We need the rear deck rail for the unloading half of a solar cell stringer, 60 a year. It joins a permanent floor-standing steel frame in a dry factory hall.

Measure from the frame's left end, its centre plane and the floor.
- **Posts:** two, 45 mm square. Their facing sides are at 45 and 2,325 mm from the left end.
- **Mullion:** 45 mm square, centred at 1,185 mm. Its top is at 707 mm.
- **Cross tube:** 45 mm square, also centred at 1,185 mm and 729.5 mm high. It ends 760 mm behind the centre plane.
- **Deck:** 6 mm steel plate, underside at 752 mm, rear edge at 805 mm.
- **Back panel:** 1.5 mm steel sheet against the 805 mm plane, reaching up to 739 mm.

Deck and stations weigh about 300 kg. Count half of that on this rail, evenly spread. Nothing is screwed to it.

The neighbours leave a space 45 mm square and 2,280 mm long, so the open choice is what section fills it. I use S235 square tube with a 4 mm wall, sawn square at both ends and welded in. At 60 a year that needs no tooling, and the rail is powder coated with the finished frame.

The mullion halves the span to 1,117.5 mm. Each half carries about 750 N, so taken as simply supported the moment is 750 x 1.1175 / 8 = 105 N m. With a section modulus of about 7.7 cm³ that gives 14 MPa, far below the 235 MPa yield.

The outer corners have a 6 mm radius, which leaves 33 mm flat on each face. The back panel laps 32 mm up the rear face, so its top edge still lies on the flat, where it can be welded. There are no holes, because nothing is screwed on.

The part in CadQuery (millimetres):

```python
"""Unloader rear rail.

The origin is the middle of the rail's left end: 45 mm from the frame's left end,
782.5 mm behind the centre plane and 729.5 mm above the floor. x runs to the right, z up.
"""

import cadquery as cq

TUBE, TUBE_R = 45, 6
TUBE_WALL = 4
SPLIT_X = 2370  # unloader to the left, process section to the right
UNLOADER_SPAN = SPLIT_X - 2 * TUBE


def frame_tube(length, wall=TUBE_WALL):
    bore = TUBE - 2 * wall
    outer = cq.Workplane("YZ").rect(TUBE, TUBE).extrude(length).edges("|X").fillet(TUBE_R)
    inner = cq.Workplane("YZ").rect(bore, bore).extrude(length).edges("|X").fillet(TUBE_R - wall)
    return outer.cut(inner)


result = frame_tube(UNLOADER_SPAN)
```
